Please design the seal between a fog chamber and its lid, both thin plastic mouldings that bend easily. Inside are hypochlorite mist and the slight overpressure of a small blower.

The chamber's flange measures 240 × 234 mm with 30 mm corner radii. Its mouth is 206 × 200 mm with corners of about 18 mm. Eight screws, measured from the middle, stand at (±113.5, ±55) and (±58, ±110.5) mm. Round each one the lid has an 8 mm pad that lands on the flange and fixes the gap at 2 mm.

The lid comes off now and then for service and goes back on the same seal. A thousand a year are needed.

The lid bends between its screws, so a solid rubber sheet would lift it there and leak. I choose closed-cell EPDM foam. It yields under little force, does not soak up liquid and stands hypochlorite.

The pads fix the gap at 2 mm each time the lid goes back, so new 3 mm foam is squeezed by a third. Under the lid the foam slowly takes a set, and is then squeezed less. Once it stands under 2.5 mm with the lid off, less than a fifth is left, and the seal is replaced. The outline follows the flange. The opening is 207 × 201 mm, set back 0.5 mm from the mouth so that no foam hangs into the chamber. That leaves a band 16.5 mm wide.

The eight holes are 8.4 mm, to clear the pads; foam caught under a pad would spoil the gap. At the nearest screws there are still 5.8 mm of foam between hole and opening, so the seal runs unbroken inside the screws. The shape is flat, and a steel-rule die cuts it in one stroke.

CAD program (CadQuery, mm):

```python
"""Lid gasket. Closed-cell EPDM foam, soft enough that the plastic lid squeezes it all round.

The flange's middle is at x = -52, y = 0; the gasket's underside is z = 0.
"""

import cadquery as cq

CHAMBER_X = -52
CHAMBER_SIZE = (206, 200)
CHAMBER_R = 18
CHAMBER_FLANGE = (240, 234)
FLANGE_R = 30
LID_BOLTS = [(CHAMBER_X + a * u, b * v) for u, v in ((113.5, 55), (58, 110.5)) for a in (1, -1) for b in (1, -1)]
FOAM_T = 3
LID_PAD_D = 8


def window(plane, at, size, radius, depth):
    """A prism with round corners."""
    return cq.Workplane(plane).center(*at).rect(*size).extrude(depth).edges("|Z").fillet(radius)


def grown(size, by):
    return size[0] + 2 * by, size[1] + 2 * by


def lid_plate(z, thickness, holes):
    plate = window(cq.Plane.XY((0, 0, z)), (CHAMBER_X, 0), CHAMBER_FLANGE, FLANGE_R, thickness)
    bores = cq.Workplane("XY", origin=(0, 0, z)).pushPoints(LID_BOLTS).circle(holes / 2).extrude(thickness)
    return plate.cut(bores)


GASKET_OPENING, GASKET_HOLE = (grown(CHAMBER_SIZE, 0.5), CHAMBER_R + 0.5), LID_PAD_D + 0.4

gasket = lid_plate(0, FOAM_T, GASKET_HOLE).cut(window("XY", (CHAMBER_X, 0), *GASKET_OPENING, FOAM_T))

result = gasket
```
